- A round display body, 145 mm in diameter, lies in two of these on a boat's cargo lift.
- Datum: the body's axis.
- Support: an upright plate 12.7 mm thick runs along under the body. Its top edge is 72.5 mm below the axis and has a notch for each piece, 12 mm deep and 12.9 mm long, square to the axis.
- Load: either piece may carry the full 60 kg, 590 N.
- The boat rolls to 30°, and the body must not climb out sideways.
- Two M6 screws, up through the plate, also hold the body.
- Fins on the body begin well clear of both places.
- Salt air; 20 a year.

The piece is a crescent cut from flat plate that stands across the support. Plate of 12.7 mm drops into the 12.9 mm notch with 0.2 mm to spare, and the 12 mm of metal under the body fills the notch's depth. Rolled plate can be half a millimetre over its size, so measure it first, and file the notch wider if the plate is over 12.8 mm.

The width follows from the roll. At 84 mm the cradle reaches asin(42 / 72.5) = 35° up each side of the body, beyond the 30° asked. The horns are then 25 mm high at their ends. This holds for a steady lean; at 30° a sideways sway of about 0.1 g more would lift the body over a horn, so its two screws must be in before the boat sails.

The load bends the horns. At 30° of roll the full 590 N may press on one of them, along a line that passes 34 mm from the middle of the section beside the support. That is 20 N m on a section 12.7 mm wide and 12.3 mm deep, or about 63 MPa. If the body rides on the horns' tips instead, the lower one takes about 570 N along a line 40 mm away: 23 N m, or about 72 MPa. 6061-T6 softened by a weld still yields at about 80 MPa at least, so the horn holds in a steady lean, but with little to spare for waves. Weld it with 5356 filler: the metal beside the weld then yields at about 105 MPa, over 40% above the 72 MPa.

The hollow has a radius of 72.55 mm, just over the body's own, so the body is meant to bed along the arc and not on two corners. Cutting and paint can use up that 0.05 mm, and the horns end in sharp points of 55°: round these by 0.5 mm before painting, so that they don't bite into the body. The lower corners are rounded by 4 mm.

6061-T6 is laser cut in one pass and can be welded to an aluminium support, then painted with it.

CAD program (build123d, mm):

```python
"""Saddle. Drawn about the shape's axis."""

from build123d import *

SNUG = 0.05
SHAPE_D = 145
SADDLE_DEPTH = 12
SADDLE_WIDTH = 84
CRADLE_T = 12.7
CRADLE_DROP = SHAPE_D / 2 + SNUG

with BuildPart() as saddle:
    with BuildSketch():
        with Locations((0, -CRADLE_DROP - SADDLE_DEPTH)):
            RectangleRounded(SADDLE_WIDTH, 60, 4, align=(Align.CENTER, Align.MIN))
        Circle(CRADLE_DROP, mode=Mode.SUBTRACT)
    extrude(amount=CRADLE_T / 2, both=True)

result = saddle.part
```
